Four castors carry a clinic machine and its patient, up to 190 kg together. The castors screw into thin-walled rails that can't hold a thread themselves, so each needs a threaded seat.

- Rail: mild steel tube 50 × 50 mm, 2 mm wall, 5 mm corner radius; a 20.2 mm hole in the middle of its underside. The inside is 46 mm high.
- Castor: M12 stem with 20 mm of thread, pointing up, on a flat shoulder 50 mm across.
- On an uneven floor two castors may carry everything: 930 N each. The wheel touches the floor 35 mm off the stem's axis, which bends the seat with 33 N m in any direction.
- The castor is replaceable; the seat stays in the rail for life.
- Quantity: 240 a year.

The seat has to spread 930 N and 33 N m into a 2 mm wall, and hold a full M12 thread. It is turned from mild steel bar, which welds to the rail, and tapped right through.

A 38 mm flange, 3 mm thick, lies on the rail's underside, whose flat is 40 mm wide between the corner radii. The weight goes straight up through it. The weld round its rim takes the bending as a couple of about 33/0.038 = 870 N.

A 20 mm spigot centres the boss in the 20.2 mm hole and stands 21 mm into the tube. With the flange it gives 24 mm of thread, so the castor's 20 mm stem engages fully before its shoulder seats. The steel round the thread is 4 mm thick.

The model, in OpenSCAD:

```openscad
// Castor boss.

$fn = 96;

LEAD_IN = 0.5;
BOSS_FLANGE = 3;

bore_r = 6;
flange_r = 19;
boss_r = 10;
height = 24;
top_chamfer = 1;

rotate_extrude()
    polygon([
        [bore_r, 0],
        [flange_r - LEAD_IN, 0],
        [flange_r, LEAD_IN],
        [flange_r, BOSS_FLANGE],
        [boss_r, BOSS_FLANGE],
        [boss_r, height - top_chamfer],
        [boss_r - top_chamfer, height],
        [bore_r, height]
    ]);
```
